Inside a robot's control box, one part carries all the electrics and clamps the box to four M6 studs on the wall behind. Positions are from the box's centre, x across and y up. The studs are at ±107, ±55. The controller board is fixed at x 0 and ±93.5, y 2.5 and 77.5; two driver boards at x ±32.5 and ±93.5, y -76.5 and -13.5. All sit on press-in spacers 4.2 mm across and 10 long, and need 5 mm of air beneath.

A contactor has M4 screws at 19, -11 and -19, -49. A terminal post with 4.5 mm of M6 thread stands at 0, -72. The box is 234 × 194 mm inside, with round screw bosses of 7.5 mm radius centred at ±112, ±92. It shakes on rough floors, in damp air. We build 150 a year.

One flat plate carries everything, so the electrics can be assembled around a single pattern of holes. I cut it by laser from 304 stainless, which needs no coating in damp air.

The terminal post sets the thickness. At 4.76 mm its 4.5 mm thread is fully held and doesn't come out behind, where it would press on the box. The contactor's M4 holes are tapped in the plate too, so no loose nuts are needed at the back. The spacers press through 4.2 mm holes and stand 5.2 mm above the plate, enough air for the boards. They must be the hardened self-clinching kind that is made for stainless sheet: spacers of ordinary stainless steel are no harder than the plate, and wouldn't bite into it.

The outline is 230 × 180 mm, which leaves 2 mm at the sides and 7 above and below. The corners are cut off by 14 mm and clear the box's bosses by about 1.7. The stud holes are 6.6 mm, to take up the scatter of welded studs.

CAD program (build123d, mm):

```python
"""Mounting plate."""

from build123d import *

SIDES = (-1, 1)  # the two signs, along x or y
PLATE = 4.76
BOX_W = 240
BOX_H = 200
BOX_STUDS = (214, 110)
BOARD_INSET = 4.5
CONTROLLER_SIZE, CONTROLLER_AT, DRIVER_SIZE, DRIVER_AT, CONTACTOR_AT = (196, 84), (0, 40), (70, 72), (63, -45), (0, -30)
CONTACTOR_FEET = 19
MINUS_AT = (0, -72)


def corners(size, at=(0, 0)):
    return [(at[0] + i * size[0] / 2, at[1] + j * size[1] / 2) for i in SIDES for j in SIDES]


def board_holes(size, at=(0, 0)):
    holes = corners((size[0] - 2 * BOARD_INSET, size[1] - 2 * BOARD_INSET), at)
    return holes + [(at[0], y) for _, y in holes[:2]] * (size[0] > 150)


DRIVER_SPOTS = [(side * DRIVER_AT[0], DRIVER_AT[1]) for side in SIDES]
STANDOFF_SPOTS = board_holes(CONTROLLER_SIZE, CONTROLLER_AT) + [p for at in DRIVER_SPOTS for p in board_holes(DRIVER_SIZE, at)]
CONTACTOR_HOLES = [(CONTACTOR_AT[0] + side * CONTACTOR_FEET, CONTACTOR_AT[1] + side * CONTACTOR_FEET) for side in SIDES]

with BuildPart() as plate:
    with BuildSketch():
        Rectangle(BOX_W - 10, BOX_H - 20)
        chamfer(vertices(), 14)
        for d, spots in ((6.6, corners(BOX_STUDS)), (4.2, STANDOFF_SPOTS), (4, CONTACTOR_HOLES), (6, [MINUS_AT])):
            with Locations(*spots):
                Circle(d / 2, mode=Mode.SUBTRACT)
    extrude(amount=PLATE)

result = plate.part
```
